Your part connects a quad-bike wheel to its driven axle. The wheel's seat is the datum, with outboard positive.

The rim has four 11 mm holes for M10 x 1.25 studs on a 110 mm circle, with flat seats for flanged nuts, and a 73 mm middle bore. A decorative cap, 72.8 mm across with a 66.2 mm opening, sits in that bore, round your hub. The axle is 35 mm in diameter. Its 50 mm shoulder stands at -136.5 mm, with a 2 mm fillet, and the full diameter ends at +5 mm. A nut with a 50 mm washer then clamps your hub against the shoulder. The axle's key is 10 mm wide, 125 long with round ends, and stands 3 mm proud.

The tyre's middle lies in the seat's plane, at 268 mm radius. Peak torque is 539 N m; skidding sideways adds 1.6 kN at the ground. Mud and water are normal. Thirty a year, six per vehicle.

The hub must fill the distance from shoulder to washer. It runs from -136.5 to +8 mm, 3 mm past the end of the axle's full diameter, so the nut clamps the hub and not the axle.

Turned 7075-T6 keeps so long a piece light. The boss is 54 mm across, slightly more than the shoulder, with 6.2 mm of metal over the keyway. The key's straight length is 115 mm: 30.8 kN on 3 x 115 mm is 89 MPa. Chamfers of 2.2 mm clear the axle's fillet.

Side skid tips the wheel with 1.6 kN × 268 mm = 430 N m, about 3.9 kN on a stud. The 136 mm flange is 14 mm thick and sees some 60 MPa where it leaves the boss. That thickness also gives the studs 14 mm of thread.

A sharp corner between flange and boss could more than double the 60 MPa, which reverses with every turn of the wheel, and 7075-T6 bears only about 160 MPa for long in dry air, less when wet. A 3 mm fillet would still raise it about 1.5 times, to 90 MPa. The corner has a 6 mm fillet, which holds it to about 1.25 times, or 75 MPa, so water may take half of the dry strength before the corner is at risk. The fillet ends 33 mm from the axis, well inside the studs' heads.

The 66 mm nose enters the cap's opening. It also centres the rim through the cap, with 0.2 mm of play to a side; the flat nuts do not centre it, and the studs alone would leave 0.5 mm.

The part in build123d (millimetres):

```python
"""Wheel hub."""

from math import cos, radians, sin
from build123d import *

def polar(point, length, angle):
    return point[0] + length * cos(radians(angle)), point[1] + length * sin(radians(angle))


def ring_of(count, diameter, start=0):
    return [polar((0, 0), diameter / 2, start + 360 * k / count) for k in range(count)]


LEAD_IN = 0.8
INNER_Y = 170  # the axle's inner bearing, from the vehicle's middle; OUTER_Y is the outer one
OUTER_Y = 326
UCP207 = dict(bore=35, centre=47.6, length=167, bolts=127, width=48, foot=18, arch=92, arch_w=28, ring=47, ring_w=43, back=17.5, screw=19, grub=8, bolt=12, mouth=2)
WHEEL_Y = 500
AXLE_D = 35
AXLE_START = 139
THREAD_L = 38
RELIEF_L = 5
SHOULDER_R = 2
COLLAR_L = 12
HUB_BOSS_D = 54
HUB_FLANGE_D = 136
HUB_FLANGE_T = 14
HUB_PILOT_D = 66
HUB_NOSE = 8
HUB_CHAMFER = SHOULDER_R + 0.2
HUB_FILLET = 6  # between boss and flange, where side skid bends the hub to and fro
STUD_CIRCLE = 110  # ATV pattern 4 x 110
STUD_D = 10
AXLE_RINGS = (INNER_Y + UCP207["back"], OUTER_Y - UCP207["back"])  # the faces of the two bearings' rings that look at each other
COLLAR_AT = AXLE_RINGS[1] + UCP207["ring_w"] - AXLE_START
AXLE_SHOULDER = COLLAR_AT + COLLAR_L
HUB_BACK = WHEEL_Y - AXLE_START - AXLE_SHOULDER
HUB_END = AXLE_SHOULDER + HUB_BACK + HUB_NOSE
AXLE_NECK = HUB_END - 3
AXLE_L = AXLE_NECK + RELIEF_L + THREAD_L
HUB_KEY = (10, 8, 125, 5)
KEYWAY = 3.3  # depth in the hubs


def half_section(*points):
    """An outline of (radius, z), to be revolved about Z."""
    with BuildSketch(Plane.XZ) as half:
        Polygon(*points, align=None)
    return half.sketch


def bores(points, diameter):
    """Holes right through the piece under construction, along Z."""
    with Locations(*points):
        Hole(diameter / 2)


def keyway(bore, key, depth=KEYWAY):
    Box(bore / 2 + depth, key[0], 2 * AXLE_L, align=(Align.MIN, Align.CENTER, Align.CENTER), mode=Mode.SUBTRACT)


def plain_bore(bore, low, high, lead_in=LEAD_IN):
    r = bore / 2
    return [(r + lead_in, low), (r, low + lead_in), (r, high - lead_in), (r + lead_in, high)]


def bored(outside, bore, lead_in=LEAD_IN):
    """The half section of a hub: its outside from the low end to the high, closed by a bore with two lead-ins."""
    return half_section(*outside, *plain_bore(bore, outside[0][1], outside[-1][1], lead_in)[::-1])


def steps(*lengths):
    """The outside of a stepped round piece from rows (diameter, from, to), with its outer corners broken."""
    points = []
    for k, (diameter, low, high) in enumerate(lengths):
        r = diameter / 2
        points += [(r - LEAD_IN, low), (r, low + LEAD_IN)] if k == 0 or lengths[k - 1][0] < diameter else [(r, low)]
        points += [(r, high - LEAD_IN), (r - LEAD_IN, high)] if k == len(lengths) - 1 or lengths[k + 1][0] < diameter else [(r, high)]
    return points


HUB_OUTSIDE = steps((HUB_BOSS_D, -HUB_BACK, -HUB_FLANGE_T), (HUB_FLANGE_D, -HUB_FLANGE_T, 0), (HUB_PILOT_D, 0, HUB_NOSE))

with BuildPart() as part:
    revolve(bored(HUB_OUTSIDE, AXLE_D, HUB_CHAMFER), Axis.Z)
    fillet(part.edges().filter_by(GeomType.CIRCLE).filter_by_position(Axis.Z, -HUB_FLANGE_T - 0.1, -HUB_FLANGE_T + 0.1).sort_by(SortBy.RADIUS)[0], HUB_FILLET)
    keyway(AXLE_D, HUB_KEY)
    bores(ring_of(4, STUD_CIRCLE), STUD_D)

result = part.part
```
